A display stand for a silicon wafer needs a white strip for a product name on its flat, clear front plate. Positions are from the wafer's axis, y upward.

- Writing area at least 120 x 15 mm.
- The wafer's lowest point is at y = -100. Nothing above y = -80 may be hidden.
- Behind the front plate lie two round finger recesses, 20 mm across, at (±44, -94), and the wafer's notch at (0, -100). The strip should hide all three from the front.
- A screw head sits at (0, -150).
- The plate is acrylic, which solvents craze. It is wiped with a damp cloth and mild soap.
- Indoor use; 200 a year, with names that change from batch to batch.

Hiding the recesses fixes most of this. They span x = ±54 and y = -104 to -84, so the strip is 137 x 20 mm, centred at y = -94. That runs 14.5 mm past them at each end, but only just covers them in height, so it has to be stuck on with care. Its top edge at y = -84 hides the lowest 16 mm of the wafer, and the notch falls behind it.

White PET film, 0.2 mm thick, stands up to a damp cloth. Its own adhesive backing holds it, so no solvent glue comes near the acrylic. A plain rectangle is cut from the sheet without a tool, which suits short batches with different names. It is left blank for the print.

The model, in CadQuery:

```python
"""Label. The origin is the middle of its adhesive back, at (0, -94) from the wafer's axis; +z points to the reader."""

import cadquery as cq

LABEL_W = 137
LABEL_H = 20
LABEL_T = 0.2

result = cq.Workplane("XY").rect(LABEL_W, LABEL_H).extrude(LABEL_T)
```
